- Door for the backup battery in a robot joint's plastic rear cover; a fitter opens it with one hex key. 1,000 a year, −5 to 55 °C air.
- Datum: the cover's outer floor, z = 0, joint axis at x = y = 0; millimetres.
- Opening: x −19.1 to 14.1, from y −13.5 out through the round side wall, up to z 6.2; sides lean 0.6°, widening toward the floor.
- Cover: floor 1.6 thick, 79.7 across, heel radius 1.2. Behind the inner edge 1.9 is free before a rib, except at x −0.5, where a 1.1 thick rib that stops the battery reaches to 0.1 from the edge.
- Two ledges at y −21 reach 1.8 in from the opening's sides, undersides at z 1.8.
- Threaded brass insert for M2 at (−15.1, −31.6), face at z 3.3.
- Battery: 24 diameter, 5.6 thick, centred at (−0.5, −25.7), from z 1.2; foam, 1.2 thick and squeezed to 0.8 against the control board, presses it down.
- Load: a 50 N thumb.

One screw has to hold the door, so the other edge hooks. Two tongues, 4 mm wide, reach 1.5 mm over the cover's floor, and the hatch slides outward to release them. It is moulded in PC V0, in a two-plate mould parted along its inner face.

The hatch continues the cover's floor and side wall at 1.6 mm, the wall thickening to 1.8 mm at its foot for draft, with a slit of 0.3 to 0.43 mm at its inner edge and sides and 0.15 mm at the top. Its inner face lies 0.2 mm under the ledges, so they stop its edges under a thumb, but not its middle. The floor is 1.2 mm thick under the battery: as a plain strip 24 mm wide between ledges 29.6 mm apart, in PC of 2,300 MPa, it would bow 50 × 29.6³ / (48 × 2,300 × 3.46) = 3.4 mm. The side wall stiffens it, but even a third of that is more than the 0.6 mm then left between battery and board. Most of the push therefore goes through battery and foam, and the control board has to bear up to 50 N there.

The battery lies in a seat 0.4 mm deep between two low guides. The seat is open toward the joint's axis, because the hatch slides under the battery as it closes.

The screw's boss is 3.3 mm high and meets the insert. Its head sinks 2.1 mm, which leaves 1.2 mm of plastic under it. A notch, 4.2 mm wide and 0.8 mm deep, runs from the recess out through the edge for a fingernail.

CAD program (CadQuery, mm):

```python
"""Hatch."""

from math import radians, tan
import cadquery as cq

CASE_D = 80
COVER_H = 13.8
HEEL_R = 1.2
HATCH_LEFT, HATCH_RIGHT, HATCH_H, SLIT = -19.1, 14.1, 6.2, 0.3
NOTCH_X, NOTCH_W, NOTCH_H = -15.1, 4.2, 0.8
SMALL_CLEAR = 2.4
SMALL_HEAD = 4.4
CELL_AT = (-0.5, -25.7)
CELL_D = 24
WALL = 1.6
COVER_GAP = 0.1
DRAFT, SHUT_DRAFT = 0.6, 3.5  # the side wall leans by the draft
RIB_T = 1.1
CELL_PLAY = 0.3
CELL_SEAT = 0.4
CELL_GUIDE = (3.4, 1.5)
HATCH_BACK, HATCH_SCREW_Y, HATCH_BOSS_H, HATCH_BOSS_D, HEAD_DEPTH = -13.5, -31.6, 3.3, 6.6, 2.1
TONGUE_X, TONGUE_W, TONGUE_LAP, TONGUE_T = (-13.5, 11), 4, 1.5, 1.1


def lean(height, angle=DRAFT):
    return height * tan(radians(angle))


def half_section(corners):
    """The half section of a round piece, from (diameter, z) corners."""
    return cq.Workplane("XZ").polyline([(d / 2, z) for d, z in corners]).close()


COVER_TOP = COVER_H - COVER_GAP
HATCH_SCREW = (NOTCH_X, HATCH_SCREW_Y)


def cover_d(z):
    return CASE_D - 2 * lean(COVER_TOP - z)


def hatch_way(gap, height, draft):
    """The front view of the hatch or of its opening."""
    left, right, slant = HATCH_LEFT + gap, HATCH_RIGHT - gap, lean(height + 1, draft)
    return (
        cq.Workplane("XZ")
        .workplane(offset=gap - HATCH_BACK)
        .polyline([(left - slant, -1), (right + slant, -1), (right, height), (left, height)])
        .close()
    )


def post_outline(at, d, z, skin=WALL / 2):
    """The screw's boss, which runs out to the hatch's side wall."""
    way = cq.Vector(*at)
    length = CASE_D / 2 - skin - way.Length
    return (
        cq.Workplane(cq.Plane((*at, z), way.normalized(), (0, 0, 1)))
        .moveTo(0, -d / 2)
        .lineTo(length, -d / 2)
        .lineTo(length, d / 2)
        .lineTo(0, d / 2)
        .threePointArc((-d / 2, 0), (0, -d / 2))
        .close()
    )


HATCH_TOP = HATCH_H - SLIT / 2


def hatch_room():
    """The hatch's hollow side."""
    top_d = cover_d(HATCH_TOP) - 2 * WALL
    return (
        half_section([(0, WALL), (top_d - 2 * lean(HATCH_TOP - WALL, SHUT_DRAFT), WALL), (top_d, HATCH_TOP), (0, HATCH_TOP)])
        .revolve(360, (0, 0, 0), (0, 1, 0))
        .faces("<Z")
        .edges()
        .fillet(WALL / 2)
    )


def cell_seat():
    """Open toward the joint's axis, as the hatch slides in under the cell."""
    seat = (
        cq.Workplane("XY", origin=(*CELL_AT, WALL - CELL_SEAT))
        .circle(CELL_D / 2 + CELL_PLAY)
        .extrude(WALL)
    )
    return seat.union(seat.translate((0, TONGUE_LAP + SLIT, 0)))


# two guides beside the cell
guides = (
    cq.Workplane("XY", origin=(*CELL_AT, WALL))
    .rarray(CELL_D + 2 * (CELL_PLAY + COVER_GAP) + RIB_T, 1, 2, 1)
    .rect(RIB_T, CELL_GUIDE[0])
    .extrude(CELL_GUIDE[1], taper=DRAFT)
)

# two tongues hook over the cover's floor
tongues = (
    cq.Workplane("XY", origin=(0, 0, WALL))
    .pushPoints([(x, HATCH_BACK - SLIT) for x in TONGUE_X])
    .rect(TONGUE_W, 2 * (TONGUE_LAP + SLIT))
    .extrude(TONGUE_T)
)

# nail notch, from the screw's recess out through the edge
notch = (
    cq.Workplane("XY")
    .moveTo(NOTCH_X, HATCH_SCREW_Y - CASE_D / 4)
    .rect(NOTCH_W, CASE_D / 2)
    .extrude(NOTCH_H)
)

part = (
    half_section([(0, 0), (cover_d(0), 0), (cover_d(HATCH_TOP), HATCH_TOP), (0, HATCH_TOP)])
    .revolve(360, (0, 0, 0), (0, 1, 0))
    .faces("<Z")
    .edges()
    .fillet(HEEL_R)
    .cut(hatch_room())
    .union(post_outline(HATCH_SCREW, HATCH_BOSS_D, WALL).extrude(HATCH_BOSS_H - WALL))
    .intersect(hatch_way(SLIT, HATCH_TOP, -DRAFT).extrude(CASE_D / 2))
    .cut(cell_seat())
    .union(guides)
    .union(tongues)
    .faces("<Z")
    .workplane(origin=(*HATCH_SCREW, 0))
    .cboreHole(SMALL_CLEAR, SMALL_HEAD, HEAD_DEPTH)
    .cut(notch)
)

result = part
```
